- Pushes a 170 g toy car across a smooth floor; 50,000 a year.
- Datum: the end of the motor's nose, on the shaft's axis.
- Shaft: 2 mm steel with a straight knurl, 8.1 mm long. The propeller is pushed on once and must stay on.
- Room: the floor is 42 mm below the axis; keep at least 5 mm above it. The chassis ends level with the datum, so nothing may rub there. Stay within 15 mm behind the datum.
- Drive: 5,900 rpm at 1.3 mN m, 4 mN m at stall. The shaft turns clockwise, seen from behind the car. Air leaves away from the motor.
- Thrust wanted: at least 0.05 N.
- Children will touch it while it runs, and the car will hit walls. Neither may hurt the child or break the piece.

Touching and crashes decide the form: three blades whose tips run into a ring, all in PP, which bends rather than cracks. The ring is 68.5 mm across, 8 mm long and 1.2 mm thick, and clears the floor by 7.8 mm. Its rim runs at 21 m/s, which stresses PP by only 0.4 MPa.

The blades are 1.1 mm thick (1.3 mm along the shaft) and rise 5.8 mm over a width of 9 to 11 mm, a pitch of about 30 degrees. They hardly twist, which costs efficiency. I estimate 0.09 N of thrust, to be tested.

The ring covers only the tips: from the front or the back a finger still reaches the blades, which run at up to 20 m/s. Cut square, their edges would have sharp corners of about 60 degrees, which can hurt a child, so all are rounded to 0.4 mm. The rounds take up to 1.0 of the 1.3 mm along the shaft and leave a narrow flat between them, on which the mould parts. Whether the blow still hurts is to be tried on a dummy finger at full speed.

The mould opens along the shaft and parts in the ring's middle plane, following each blade. The hub is a cup with a slim ribbed boss inside, which avoids a thick lump that would sink. Its 1.92 mm bore grips the knurl over about 6 mm, and a step stops the shaft, so the ring starts 2.8 mm behind the motor's nose.

The model, in FreeCAD:

```python
"""Propeller. The ring's front edge is on z = 0, and the air leaves along z."""

from math import radians, sin, sqrt, tan
import FreeCAD as App
import Part
from FreeCAD import Vector

DRAFT = 1
LEAN = tan(radians(DRAFT))
PRESS = 0.08
MOTOR_Y = 140.5
MOTOR_L = 25
MOTOR_BOSS_L = 1.7
SHAFT_D = 2
SHAFT_L = 8.1
SHAFT_END = MOTOR_L + MOTOR_BOSS_L + SHAFT_L  # ordered with a straight knurl, which is not drawn
RING_Y, RING_D, RING_L, RING_T = 170, 68.5, 8, 1.2
PROP_HUB_D, PROP_HUB_FRONT, PROP_HUB_REAR, PROP_HUB_WALL = 11.5, -1, 9.5, 1.3
PROP_BOSS_D, PROP_BOSS_FRONT, PROP_RIB_T, PROP_CORE_D = 4.4, -0.8, 1, 1.2
BLADES, BLADE_RISE, BLADE_T, BLADE_CAMBER = 3, 5.8, 1.3, 0.35
BLADE_EDGE = 0.4  # radius of the blades' edges, which a finger can reach
BLADE_ROWS = ((PROP_BOSS_D / 2, 9), (30.5, 10.8), (31.7, 11.3), (RING_D / 2, 15))  # radius and width; the tip blends into the ring
ORIGIN, AXIS = Vector(0, 0, 0), Vector(0, 0, 1)


def outline(*corners):
    """A closed face on the XZ plane through corners (x, z), or (x, z, radius) where they are round."""
    points = [Vector(c[0], 0, c[1]) for c in corners]
    bends = []
    for i, corner in enumerate(corners):
        p = points[i]
        if len(corner) == 2:
            bends.append([p])
            continue
        radius = corner[2]
        u = (points[i - 1] - p).normalize()
        v = (points[(i + 1) % len(points)] - p).normalize()
        angle = u.getAngle(v) / 2
        start, end = p + u * (radius / tan(angle)), p + v * (radius / tan(angle))
        middle = p + (u + v).normalize() * (radius / sin(angle) - radius)
        bends.append([start, middle, end])
    edges = []
    for i, bend in enumerate(bends):
        edges.append(Part.LineSegment(bends[i - 1][-1], bend[0]).toShape())
        if len(bend) == 3:
            edges.append(Part.Arc(*bend).toShape())
    return Part.Face(Part.Wire(edges))


def turned(face):
    """The solid of a face turned about the z axis."""
    return Part.makeSolid(face.revolve(ORIGIN, AXIS, 360))


def blade_section(radius, width):
    """A thin cambered blade across the x axis; its leading edge is at -y and lies forward."""
    low, high = (RING_L - BLADE_RISE - BLADE_T) / 2, (RING_L + BLADE_RISE - BLADE_T) / 2
    middle = (low + high) / 2 - BLADE_CAMBER
    camber = Part.Circle(Vector(radius, -width / 2, low), Vector(radius, 0, middle), Vector(radius, width / 2, high))

    def corner(side, face):
        """Three points of a round corner, from the cambered face (-1 front, 1 rear) to the blade's edge."""
        centre = camber.Center + Vector(0, 0, BLADE_T if face > 0 else 0)
        reach = camber.Radius + face * BLADE_EDGE
        y = side * (width / 2 - BLADE_EDGE)
        pivot = Vector(radius, y, centre.z - sqrt(reach ** 2 - (y - centre.y) ** 2))
        across = (pivot - centre).normalize() * -face
        out = Vector(0, side, 0)
        return [pivot + d * BLADE_EDGE for d in (across, (across + out).normalize(), out)]

    a, b, c, d = corner(-1, -1), corner(1, -1), corner(1, 1), corner(-1, 1)
    curves = [
        Part.Arc(a[0], Vector(radius, 0, middle), b[0]),
        Part.Arc(b[0], b[1], b[2]),
        Part.LineSegment(b[2], c[2]),
        Part.Arc(c[2], c[1], c[0]),
        Part.Arc(c[0], Vector(radius, 0, middle + BLADE_T), d[0]),
        Part.Arc(d[0], d[1], d[2]),
        Part.LineSegment(d[2], a[2]),
        Part.Arc(a[2], a[1], a[0]),
    ]
    return Part.Wire([curve.toShape() for curve in curves])


def rib_section(z, inset):
    """A rib's rectangle at height z, drawn in by inset on every side."""
    x1, x2 = boss - 0.5 + inset, hub - PROP_HUB_WALL + 0.5 - inset
    y = PROP_RIB_T / 2 - inset
    return Part.makePolygon([Vector(x1, -y, z), Vector(x2, -y, z), Vector(x2, y, z), Vector(x1, y, z), Vector(x1, -y, z)])


def around(shape):
    """Copies of a shape, one for each blade."""
    return [shape.rotated(ORIGIN, AXIS, 360 / BLADES * i) for i in range(BLADES)]


ring, hub, boss, bore = RING_D / 2, PROP_HUB_D / 2, PROP_BOSS_D / 2, (SHAFT_D - PRESS) / 2
half, lean = RING_L / 2, RING_L / 2 * LEAN
floor, stop = PROP_HUB_REAR - PROP_HUB_WALL, MOTOR_Y + SHAFT_END - RING_Y  # the shaft's end bears on the stop

blade = Part.makeLoft([blade_section(*row) for row in BLADE_ROWS], True, True)
blade = blade.common(Part.makeCylinder(ring - RING_T / 2, 2 * RING_L, Vector(0, 0, -RING_L)))

propeller = turned(outline((0, PROP_HUB_FRONT), (hub - lean, PROP_HUB_FRONT), (hub, half), (hub - 1.5 * lean, PROP_HUB_REAR, 0.5), (0, PROP_HUB_REAR)))
rim = turned(outline((ring - RING_T + lean, 0, 0.3), (ring - lean, 0, 0.3), (ring, half), (ring - lean, RING_L, 0.3),
                     (ring - RING_T + lean, RING_L, 0.3), (ring - RING_T, half)))
propeller = propeller.multiFuse(around(blade) + [rim]).removeSplitter()

# hollow hub with a ribbed boss, a seat for a 2 mm motor shaft
hollow = turned(outline((0, PROP_HUB_FRONT), (hub - PROP_HUB_WALL, PROP_HUB_FRONT), (hub - PROP_HUB_WALL - 2.5 * lean, floor, 0.5), (0, floor)))
propeller = propeller.cut(hollow)
rib_end = PROP_BOSS_FRONT + 0.5
rib = Part.makeLoft([rib_section(floor, 0), rib_section(rib_end, (floor - rib_end) * tan(radians(DRAFT * 0.6)))], True, True)
seat = turned(outline((bore + 0.3, PROP_BOSS_FRONT), (boss - 2.5 * lean, PROP_BOSS_FRONT), (boss, floor), (PROP_CORE_D / 2, floor),
                      (PROP_CORE_D / 2, stop), (bore, stop), (bore, PROP_BOSS_FRONT + 0.4)))
propeller = propeller.multiFuse(around(rib) + [seat]).removeSplitter()

result = propeller
Part.show(result)
```
